Both ends of a gold camera tube, 108 mm outside and 104 mm inside, need a cover that keeps sand out, two in all each year. One end also has to carry a small ball bearing, 16 mm outside and 5 mm wide, on the tube's axis, with its outer face 5 mm inside the tube's end, for a camera carrier of about 0.6 kg. The tube has 3.4 mm holes 5 mm from each end, two per end and 90° apart. An open camera window, 92 x 36 mm, begins 48 mm from each end.

Only one end needs the bearing, but with two caps a year a single drawing is simpler, so both have the seat. The part is turned from a disc of 6061-T6 and finished in gold to match the tube.

A 103.7 mm spigot enters the tube by 10 mm and centres the cap. It is deep enough for two radial M3 threads in its rim, so no screw shows on the end face. The 4 mm rim covers the tube's edge and has a 2 mm radius.

The bearing presses into a blind seat from inside. A 13 mm recess behind it keeps the inner ring free, and 5 mm of metal closes the end, so sand can't reach the bearing through the cap. It can still blow in through the camera window and reach the bearing from inside, so the bearing must be one with rubber seals on both sides. The outer face is dished by 3 mm. The rest of the spigot stays solid: that costs some weight, but saves a second recess.

The part in CadQuery (millimetres):

```python
"""Head cap. z = 0 is the tube's end."""

import math
import cadquery as cq

PITCH = {3: 0.5, 4: 0.7, 5: 0.8, 6: 1, 8: 1.25, 10: 1.5, 12: 1.5, 15: 1, 20: 1.5}  # ISO 261; fine from M12 on
DRILL_POINT, LEAD = 140, 0.5  # LEAD: chamfer at the mouth of every seat
PRESS = 0.02
HEAD_D = 108
HEAD_WALL = 2
HEAD_CAP_T = 4
TILT_BEARING = (8, 16, 5)


def tapped(x, z, m, depth):
    """Blind threads, drilled two pitches deeper."""
    drill_r = (m - PITCH[m]) / 2
    drill_depth = depth + 2 * PITCH[m]
    tip = drill_r / math.tan(math.radians(DRILL_POINT / 2))
    return (
        cq.Workplane("XY", origin=(x, 0, z))
        .polyline([(0, 0), (0, m / 2), (-depth, m / 2), (-depth, drill_r), (-drill_depth, drill_r), (-drill_depth - tip, 0)])
        .close()
        .revolve(360, (0, 0, 0), (1, 0, 0))
    )


HEAD_BORE = HEAD_D - 2 * HEAD_WALL
CAP_SCREW_INSET = 5

bearing_r = (TILT_BEARING[1] - PRESS / 2) / 2
shoulder_r = (TILT_BEARING[1] - 3) / 2
spigot_r = (HEAD_BORE - 0.3) / 2

cap = (
    cq.Workplane("XZ")
    .moveTo(0, -4)
    .lineTo(shoulder_r, -4)
    .lineTo(shoulder_r, -5)
    .lineTo(bearing_r, -5)
    .lineTo(bearing_r, -10 + LEAD)
    .lineTo(bearing_r + LEAD, -10)
    .lineTo(spigot_r - 1, -10)
    .lineTo(spigot_r, -9)
    .lineTo(spigot_r, 0)
    .lineTo(HEAD_D / 2, 0)
    .lineTo(HEAD_D / 2, HEAD_CAP_T - 2)
    .tangentArcPoint((HEAD_D / 2 - 2, HEAD_CAP_T), relative=False)
    .lineTo((HEAD_D - 10) / 2, HEAD_CAP_T)
    .lineTo((HEAD_D - 16) / 2, 1)
    .lineTo(0, 1)
    .close()
    .revolve(360, (0, 0, 0), (0, 1, 0))
)

screw_hole = tapped(HEAD_BORE / 2, -CAP_SCREW_INSET, 3, 8)
cap = cap.cut(screw_hole).cut(screw_hole.rotate((0, 0, 0), (0, 0, 1), 90))

result = cap
```
